Welders want to see whether the wire is running without opening the feeder. The feeder's lid therefore has an opening, and this part closes it.

Background for the designer:
- The lid is 1.9 mm aluminium sheet. Its opening is 80 × 60 mm with 3 mm corners.
- The part must go on the lid's underside, so that nothing stands proud on top.
- Live parts of the wire drive rise to 17.1 mm below the underside, and 15 mm must stay free above them.
- Across the opening's short side, a latch nut begins 43 mm from its centre.
- Spatter and grinding dust fall on it, and tools get dropped on the lid.
- No holes may be added to the lid.
- Quantity: 300 a year.

Dropped tools rule out glass, and acrylic cracks more easily, so the pane is polycarbonate. It is a flat piece with no features, and at 300 a year it is cut from sheet by laser with no tool to pay for. The laser browns the cut edge, but the lid hides that.

No holes are allowed, so it is glued to the lid's underside. A lap of 7 mm all round gives the glue a continuous band and makes the pane 94 × 74 mm. Its edge then lies 37 mm from the centre across the short side, 6 mm short of the latch nut.

The room below sets the thickness: 17.1 − 15 leaves 2.1 mm for pane and glue. Polycarbonate grows more with heat than the aluminium lid, so the glue must be elastic and about 0.3 mm thick. With 2 mm sheet, 17.1 − 2 − 0.3 would leave 14.8 mm free, 0.2 mm too little. The pane is therefore cut from 1.5 mm sheet, which leaves 15.3 mm. The corners have a 5 mm radius, so no sharp point starts to peel.

The part in FreeCAD (millimetres):

```python
"""Feeder window."""

import FreeCAD as App
import Part
from FreeCAD import Vector

PANE = (80, 60)
PANE_LAP = 7
PANE_SHEET = 1.5  # leaves room for 0.3 of elastic glue


def oblong(wide, high, thick, radius):
    block = Part.makeBox(wide, high, thick, Vector(-wide / 2, -high / 2, 0))
    corners = [e for e in block.Edges if abs(e.CenterOfMass.z - thick / 2) < 1e-6]
    return block.makeFillet(radius, corners)


window = oblong(*(side + 2 * PANE_LAP for side in PANE), PANE_SHEET, 5)

result = window
Part.show(result)
```
